- Right-hand support of a quadcopter's flight camera. It lets the camera tilt by hand, holds it where it is set and shields the lens from the side.
- Measure from the camera's centre on its tilt axis.
- Camera: side face 9.5 mm outboard, with an M2 thread 4 mm deep on the axis; mass 9 g; tilts from 13° down to 40° up. The lens is 14 mm across and reaches 16 mm ahead.
- A round vertical post, 4.5 mm across, stands 12.8 mm outboard and 7.5 mm ahead. 
- Floor plate 16.5 mm below, roof plate 11.5 mm above; the roof goes on last.
- A side panel begins 5.6 mm behind the axis.
- Nose-first crashes, grit, sun.
- We need 1,500 a year.

Friction holds the tilt only if the wall under the screw head stays stiff, so I choose nylon with 30% glass, injection moulded.

The part is a 28 mm tall sleeve that slides over the post and is trapped between floor and roof. It needs no fixing screw of its own. The bore is 4.7 mm at mid-height and opens by 0.6° toward both ends, because two core pins form it and must pull out.

The wall against the camera is 3.3 mm thick, so an M2 × 6 screw enters the thread by 2.7 mm. Its hole is 2.2 mm with draft. Outside, rails at top and bottom and a rear rib stiffen the wall without a thick lump.

A brow reaches 13.5 mm ahead of the axis beside the lens. A level lens still stands 2.5 mm further out, so a head-on hit can reach it.

The part in build123d (millimetres):

```python
"""Cheek right. The nose points to -y, the craft's right is -x and up is +z; the camera's centre on its tilt axis lies at (0, -56, 26.5)."""

import math
from build123d import *

PLATE_T = 3
ARM_T = 6
ARM_Z = 10
STANDOFF_L = 19
MIDDLE_Z = ARM_Z + ARM_T
DECK_Z = MIDDLE_Z + PLATE_T
TOP_Z = DECK_Z + STANDOFF_L
NOSE_POST = (12.8, -63.5)
M2_HOLE = 2.2
NOSE_STANDOFF_D = 4.5
DRAFT = 1
CAMERA_PIVOT = (0, -56, 26.5)
CAMERA_W = 19
CHEEK_X, CHEEK_BACK, CHEEK_OUT = 12.8, -50.6, 16.4
SLEEVE_PLAY, PIN_DRAFT = 0.2, 0.6
RELIEF_TAPER = 30
ON_BASE = (Align.CENTER, Align.CENTER, Align.MIN)


def outline(points, radius=0, plane=Plane.XY):
    """A polygon with rounded corners; a point's third number is its own radius."""
    with BuildSketch(plane) as sketch:
        with BuildLine():
            for k, corner in enumerate(corners := rounded_corners(points, radius)):
                if len(corner) == 3:
                    ThreePointArc(*corner)
                Line(corner[-1], corners[(k + 1) % len(corners)][0])
        face = make_face(mode=Mode.PRIVATE).face()
        add(face if face.normal_at().Z > 0 else -face)
    return sketch.sketch


def rounded_corners(points, radius):
    """Start, middle and end of each corner's arc, or the corner itself where it stays sharp."""
    corners = []
    for k, point in enumerate(points):
        at, r = Vector(point[:2]), point[2] if len(point) > 2 else radius
        back, on = Vector(points[k - 1][:2]) - at, Vector(points[(k + 1) % len(points)][:2]) - at
        a, b = back.normalized(), on.normalized()
        half = math.radians(a.get_angle(b)) / 2
        reach = r and min(r / math.tan(half), 0.9 * back.length, 0.9 * on.length)
        corners.append([at + a * reach, at + (a + b).normalized() * reach * (1 - math.sin(half)) / math.cos(half), at + b * reach] if reach > 0.01 else [at])
    return corners


def inset(points, distance):
    """The corners of an anticlockwise polygon, moved in by a distance."""
    moved = []
    for k, point in enumerate(points):
        at = Vector(point[:2])
        a, b = ((q - p).normalized() for p, q in ((Vector(points[k - 1][:2]), at), (at, Vector(points[(k + 1) % len(points)][:2]))))
        shift = Vector(-a.Y - b.Y, a.X + b.X) * (distance / (1 + a.dot(b)))
        moved.append((at.X + shift.X, at.Y + shift.Y, *point[2:]))
    return moved


def level(z):
    return Plane.XY.offset(z)


def side_plane(x):
    return Plane.YZ.offset(x)


def lean(depth, angle=DRAFT):
    return depth * math.tan(math.radians(angle))


def rectangle(u0, u1, v0, v1):
    return [(u0, v0), (u1, v0), (u1, v1), (u0, v1)]


def faceted(*sections):
    """A solid through outlines (y, z) that stand at given x."""
    with BuildPart() as solid:
        loft([outline(points, plane=side_plane(x)) for x, points in sections], ruled=True)
    return solid.part


def relief(points, x, height, angle=RELIEF_TAPER):
    return faceted((x, points), (x + height, inset(points, lean(abs(height), angle))))


def sleeve_pin(place, diameter, z_narrow, z_wide):
    """Half of a sleeve's bore: it widens from the middle to the end."""
    r = diameter / 2 + SLEEVE_PLAY / 2
    with BuildPart() as pin:
        for z, radius in ((z_narrow, r), (z_wide, r + lean(abs(z_wide - z_narrow), PIN_DRAFT))):
            with BuildSketch(level(z)), Locations(place):
                Circle(radius)
        loft()
    return pin.part


def sleeve_pins(place, diameter, z0, past=1):
    middle = (z0 + TOP_Z) / 2
    return sleeve_pin(place, diameter, middle, TOP_Z + past), sleeve_pin(place, diameter, middle, z0 - past)


def make_cheek_left():
    def upright(x, y0, y1):
        return x, rectangle(y0, y1, ARM_Z + lean(abs(x - CHEEK_X)), TOP_Z - lean(abs(x - CHEEK_X)))

    y, inner = NOSE_POST[1], CAMERA_W / 2
    rail = lambda z0, z1: relief(rectangle(y + 1, CHEEK_BACK - 1, z0, z1), CHEEK_X, CHEEK_OUT - CHEEK_X - 0.6, DRAFT)
    with BuildPart() as part:
        add(faceted(upright(inner, y - 2.2, CHEEK_BACK - 0.2), upright(inner + 1.5, y - 3.6, CHEEK_BACK - 0.1), upright(CHEEK_X, y - 3.8, CHEEK_BACK)))  # wall against the camera
        add(faceted(upright(CHEEK_X, y - 3.8, y + 3.8), upright(CHEEK_OUT - 1.7, y - 3.6, y + 3.6), upright(CHEEK_OUT, y - 1.8, y + 1.8)))  # pillar
        add(faceted(upright(CHEEK_X, CHEEK_BACK - 2.6, CHEEK_BACK), upright(CHEEK_OUT, CHEEK_BACK - 1.8, CHEEK_BACK - 0.1)))  # rear rib
        add([rail(ARM_Z, ARM_Z + 3), rail(TOP_Z - 3, TOP_Z)])
        brow = [(y - 4.8, 22), (y - 3, 18), (y + 2, 18), (y + 2, 37.5), (y - 3.4, 37.5), (y - 6, 32)]
        add(faceted((CHEEK_X - 2, inset(brow, 1.2)), (CHEEK_X, brow), (CHEEK_OUT - 0.8, inset(brow, 0.3)), (CHEEK_OUT + 0.7, inset(brow, 1.8))))  # guards the lens
        add(sleeve_pins(NOSE_POST, NOSE_STANDOFF_D, ARM_Z), mode=Mode.SUBTRACT)
        with Locations(side_plane(inner)), Locations(CAMERA_PIVOT[1:]):
            Cone(M2_HOLE / 2, M2_HOLE / 2 + lean(CHEEK_X - inner), CHEEK_X - inner, align=ON_BASE, mode=Mode.SUBTRACT)
    return part.part


part = make_cheek_left()
plane = Plane.YZ

with BuildPart() as twin:
    add(mirror(part, about=plane, mode=Mode.PRIVATE))

result = twin.part
```
